Fifteen roller axles of 10 mm, 10.03 mm where they are pressed in, 28 mm apart in one row, press the lower run of a robot's rubber track to the ground, and this part holds them under a sheet tray, in mud and gravel. Taking the axles' line and the track's middle plane as datums, the tray's underside is 26.5 mm above, with holes for M4, 11 mm off that plane, at 70 and 182 mm to each side of the middle axle; the belt's inner face is 13 mm below, with teeth 2.8 mm high, and the room across runs from a roller's bearing ring, 6 mm off the middle plane, to the next roller's face at 18 mm. A ridge can put the loaded robot's whole 530 N on one axle; 120 pieces a year.

I mill the rail from 10 mm flat bar of 6061. That fills most of the 12 mm between the rollers: one face bears on the bearing ring, and 2 mm stay free at the other.

Each axle is pressed into a 15 mm boss. Between the bosses the underside rises by 6.5 mm into an arch, which gives a stone 9.2 mm of room over the belt's teeth. But the belt carries the stone on under the next boss, where only 2.7 mm are free over the teeth and 5.5 mm between them, so a larger one can still jam the track there. This weak spot remains, and the track must be tried in gravel before the series is made. The arch leaves a web 8.5 mm high. With 530 N on the middle axle, the web beside its boss sees 265 N × 59 mm / 120 mm³ = 130 MPa, against about 240 for the material.

Four posts 16 mm wide reach up to the tray and are tapped M4, 9 mm deep. Everything between them is left out, which saves weight. The inside corners have 5.5 mm radii, so one cutter can run round the whole outline.

CAD program (CadQuery, mm):

```python
"""Roller rail. Hangs under the tray, and carries the rollers' axles, which lie in z = 0. y = 0 is the rail's own middle; the track's middle plane lies at y = 11. Between the axles it is arched, which gives stones on the belt more room there."""

import math

import cadquery as cq

WHEEL_R = 90
ROLLER_D = 26
ROLLER_PITCH = 28
ROLLERS = 15
ROLLER_AXLE = 10
ROLLER_Z = WHEEL_R - ROLLER_D / 2
RAIL_WIDE, RAIL_BOSS, RAIL_POSTS = 10, 15, (-182, -70, 70, 182)
GUIDE = 2.5
FRAME_LOW = -48
PITCH = {2: 0.4, 2.5: 0.45, 3: 0.5, 4: 0.7, 5: 0.8, 6: 1, 8: 1.25}


def tapped(size, depth):
    """A blind thread down from the origin, with the tap drill's run-out and point."""
    core, drilled = round(size - PITCH[size] + 0.001, 1 if size > 3 else 2), depth + 2 * PITCH[size]
    return (
        cq.Workplane("XZ")
        .polyline([
            (0, 0), (size / 2, 0), (size / 2, -depth), (core / 2, -depth),
            (core / 2, -drilled), (0, -drilled - 0.182 * core),
        ])
        .close()
        .revolve(360, (0, 0, 0), (0, 1, 0))
    )


ROLLER_X = [(k - (ROLLERS - 1) / 2) * ROLLER_PITCH for k in range(ROLLERS)]
RAIL_HIGH = ROLLER_Z + FRAME_LOW - GUIDE

end = ROLLER_X[-1]
boss_r = RAIL_BOSS / 2
half = math.sqrt(boss_r**2 - 1)  # half a boss's width at the underside, z = -1
posts = [c for x in RAIL_POSTS[::-1] for c in ((x + 8, boss_r), (x + 8, RAIL_HIGH), (x - 8, RAIL_HIGH), (x - 8, boss_r))]

# Side view: the bosses along the underside, then back over the posts
side = (
    cq.Workplane("XZ", origin=(0, RAIL_WIDE / 2, 0))
    .moveTo(-end, boss_r)
    .threePointArc((-end - boss_r, 0), (-end + half, -1))
)
for x in ROLLER_X[1:-1]:
    side = side.lineTo(x - half, -1).threePointArc((x, -boss_r), (x + half, -1))
side = side.lineTo(end - half, -1).threePointArc((end + boss_r, 0), (end, boss_r))
for x, z in posts:
    side = side.lineTo(x, z)
rail = side.close().extrude(RAIL_WIDE)

# Inner corners, at the posts' feet and between the bosses
rail = (
    rail.edges("|Y")
    .filter(lambda e: e.Center().z < boss_r + 1 and abs(e.Center().x) < end - 1)
    .fillet(5.5)
)

# Axle bores, with a lead-in on one side
rail = (
    rail.faces(">Y")
    .workplane(origin=(0, RAIL_WIDE / 2, 0))
    .pushPoints([(x, 0) for x in ROLLER_X])
    .cskHole(ROLLER_AXLE, ROLLER_AXLE + 2 * 0.3, 90)
)

thread = tapped(4, 9)
for x in RAIL_POSTS:
    rail = rail.cut(thread.translate((x, 0, RAIL_HIGH)))

result = rail
```
